This part fills the space between the underside of the manipulator's saddle and a drive belt that is clamped to it. The saddle's underside is the datum. The belt's smooth back must lie 9.15 mm below it, or the belt will not run straight to its idlers.

The belt is 50 mm wide and 2.2 mm thick between its teeth. From below it is gripped by a toothed steel clamp, 104 × 75 mm. The clamp's toothed land is 52 mm wide, and the margins beside it lie 3.8 mm lower. Four M5 screws come down through the saddle into those margins, 64 mm apart along the belt and 62 across. The belt pulls lengthwise with up to 3 kN. The screws must not be able to crush it. 120 a year.

A plain spacer would let the screws squeeze the belt as hard as the fitter pulls. I give the pad a channel instead, with a rim on each side that seats on the clamp's margins.

The web over the belt is 9.15 mm, which sets the belt's height. The rims stand 5.8 mm below it: 3.8 mm for the clamp's raised land and 2.0 mm for the belt. As the belt is 2.2 mm thick, it is squeezed by 0.2 mm, and then metal meets metal.

The channel is 52.4 mm wide, so the clamp's land enters with 0.2 mm each side. The rims are 11.3 mm wide, enough to surround the M5 holes and to carry the screws' force.

The pad covers the clamp's full 104 × 75 mm. It has no threads and is only pressed, so 6061 does, milled from bar and anodised.

CAD program (CadQuery, mm):

```python
"""Saddle pad."""

import cadquery as cq

CLEARANCE = {3: 3.4, 4: 4.5, 5: 5.5, 6: 6.6, 8: 9, 10: 11, 12: 13.5}  # ISO 273 medium
RAIL_30_TOTAL = 45
BELT_T = 5.6
BELT_TOOTH = 3.4
ARM_BELT_W = 50
IDLER_D = 68.5
BELT_BACK, BELT_LAND = IDLER_D / 2 + BELT_T, IDLER_D / 2 + BELT_TOOTH
CLAMP_L = 104
CLAMP_EDGE = 12
CLAMP_GROOVE_DEEP = 3.8
BELT_SQUEEZE = 0.2  # the tension flattens the teeth so far on an idler; a clamp squeezes as much, then seats on its pad's rims
CLAMP_LAND = BELT_LAND + BELT_SQUEEZE
RIM_H = BELT_BACK - CLAMP_LAND + CLAMP_GROOVE_DEEP
RIM_PLAY = 2.4

ARM_IDLER_Z = -4

belt_w = ARM_BELT_W
thickness = RAIL_30_TOTAL - ARM_IDLER_Z - BELT_BACK

plate = (
    cq.Workplane("XY")
    .rect(CLAMP_L, belt_w + 2 * CLAMP_EDGE + 1)
    .extrude(-(thickness + RIM_H))
    .edges("|Z")
    .fillet(2)
    .faces(">Z")
    .workplane(origin=(0, 0, 0))
    .rarray(64, belt_w + CLAMP_EDGE, 2, 2)
    .hole(CLEARANCE[5])
)

groove = (
    cq.Workplane("XY")
    .workplane(offset=-thickness)
    .rect(CLAMP_L, belt_w + RIM_PLAY)
    .extrude(-RIM_H)
)

result = plate.cut(groove)
```
